Back panel of a humanoid robot's torso frame, also used to hoist the robot. Origin mid-torso at the battery shelf's centre: x sideways, z up.

- In front, M4 threads: shelf (±70, 0), (±100, 0); shoulder plates (±102, 133), (±102, 193); neck deck (±24, 197).
- Behind, on M3 threads: two computers (±68 at z = 13, 29, 103, 119), back skin (±94, 35), (±94, 119), cable clips (±30, −67).
- A screwdriver must reach through at (±82, 21) and (±82, 105).
- A waist cable swings through the panel's plane within x = ±22, below z = −25.
- Other cables cross it too: one to each leg at (±81, −24), and those of computers and switches within x = ±45, from z = 135 to 180.
- Hoist hooks come through the skin above x = ±70, at z = 210. The robot weighs 65 kg; one hook may take it all, with a jerk.
- The skin leaves 135 mm to each side, narrowing to 120 mm at the panel's top edge and 105 mm at its foot. From z = 147 to 181 the shoulder sockets reach into the panel's plane, from x = ±106 outward.
- 50 a year.

Everything bolts to one plane, so this is a flat plate, milled from both sides in 6061-T6. At 6 mm it gives the M3 screws twice their diameter in thread.

For hoisting, two ears rise from the top edge, each 26 mm wide with a 14 mm eye. That leaves 6 mm of metal on both sides of the eye. The whole robot on one hook, doubled for a jerk, is 1.28 kN on 2 × 6 × 6 mm, or 18 MPa. The 18 mm rail under the ears is stressed more: the hook pulls 14 mm from the end of the window below, and 1.28 kN × 14 mm on 6 × 18² / 6 = 324 mm³ is at most 55 MPa, a fifth of the alloy's yield strength. Making the ears part of the panel saves a bolted joint in the lifting path.

The outline is 256 mm wide at the battery and steps in to 212 mm at the shoulders. Windows take out metal between the bolt rows and let the other cables through. A 44 mm slot, open at the bottom, runs up to z = −25 for the moving waist cable. Four 12 mm holes let the screwdriver through. Ten M4 screws join shelf, shoulder plates and neck deck, so the torso closes to a box.

The model, in CadQuery:

```python
"""Rear frame. Heights are from the floor: the shelf's centre, z = 0 in the brief, is at z = 1171 here."""

import cadquery as cq

CLEARANCE = {2: 2.4, 2.5: 2.9, 2.9: 3.4, 3: 3.4, 4: 4.5, 5: 5.5, 6: 6.6, 8: 9}  # ISO 273 medium


def pairs(*points):
    return [(s * u, v) for u, v in points for s in (1, -1)]


def both(*half):
    """A symmetric outline from its right half."""
    return [*half, *((-p[0], *p[1:]) for p in half[::-1] if p[0])]


FRAME_Y = 47
REAR_FRAME_T = 6
FRAME_TOP = 1372
FRAME_SIDE = [(36, 1070, 20), (110, 1118, 24), (128, 1146, 24), (128, 1276, 10), (106, 1292, 10), (106, FRAME_TOP + 2, 5)]
FLANK_WINDOWS = [[(102, 1184, 7), (119, 1184, 7), (119, 1270, 7), (102, 1270, 7)], [(44, 1092, 7), (101, 1130, 7), (98, 1158, 7), (44, 1158, 7)]]
LIFTING_EYE = (14, 26)
LIFTING_X = 70
LIFTING_Z = 1381
REAR_WINDOWS = [both((22, 1060), (22, 1146, 10)), both((44, 1186, 8), (44, 1284, 8)), both((84, 1298, 8), (84, 1356, 8))]
FRAME_SPOTS = pairs((102, 1304), (102, 1364), (24, FRAME_TOP - 4), (70, 1171), (100, 1171))
CHEST_SPOTS = pairs((82, 1192), (82, 1276))
BACK_SPOTS = pairs((94, 1206), (94, 1290))
TORSO_CLAMP_SPOTS = pairs((30, 1104))
COMPUTER_Z = (1194, 1284)
COMPUTER_SPOTS = pairs((68, -10), (68, 6))


def prism(points):
    """A polygon (x, z) drawn out through the frame's thickness; corners (x, z, r) are rounded."""
    body = (
        cq.Workplane("XZ", origin=(0, FRAME_Y, 0))
        .polyline([p[:2] for p in points])
        .close()
        .extrude(-REAR_FRAME_T)
    )
    for p in points:
        if len(p) > 2:
            corner = (p[0], FRAME_Y + REAR_FRAME_T / 2, p[1])
            body = body.edges(cq.selectors.NearestToPointSelector(corner)).fillet(p[2])
    return body


def side_windows():
    return [[(s * p[0], *p[1:]) for p in w] for w in FLANK_WINDOWS for s in (1, -1)]


def make_rear_frame():
    r, top = LIFTING_EYE[1] / 2, FRAME_SIDE[-1][1]
    ear = [(LIFTING_X + r, top, 6), (LIFTING_X + r, LIFTING_Z + r, r - 1), (LIFTING_X - r, LIFTING_Z + r, r - 1), (LIFTING_X - r, top, 6)]
    frame = prism(both(*FRAME_SIDE, *ear))
    for window in [*side_windows(), *REAR_WINDOWS]:
        frame = frame.cut(prism(window))
    computer_spots = [(u, z + v) for z in COMPUTER_Z for u, v in COMPUTER_SPOTS]
    return (
        frame
        .pushPoints(pairs((LIFTING_X, LIFTING_Z))).hole(LIFTING_EYE[0])  # eyes for hoist and tether
        .pushPoints(CHEST_SPOTS).hole(12)  # the driver's way to the chest screws
        .pushPoints(FRAME_SPOTS).hole(CLEARANCE[4])
        .pushPoints([*BACK_SPOTS, *TORSO_CLAMP_SPOTS, *computer_spots]).hole(3)  # M3 threads
    )


result = make_rear_frame()
```
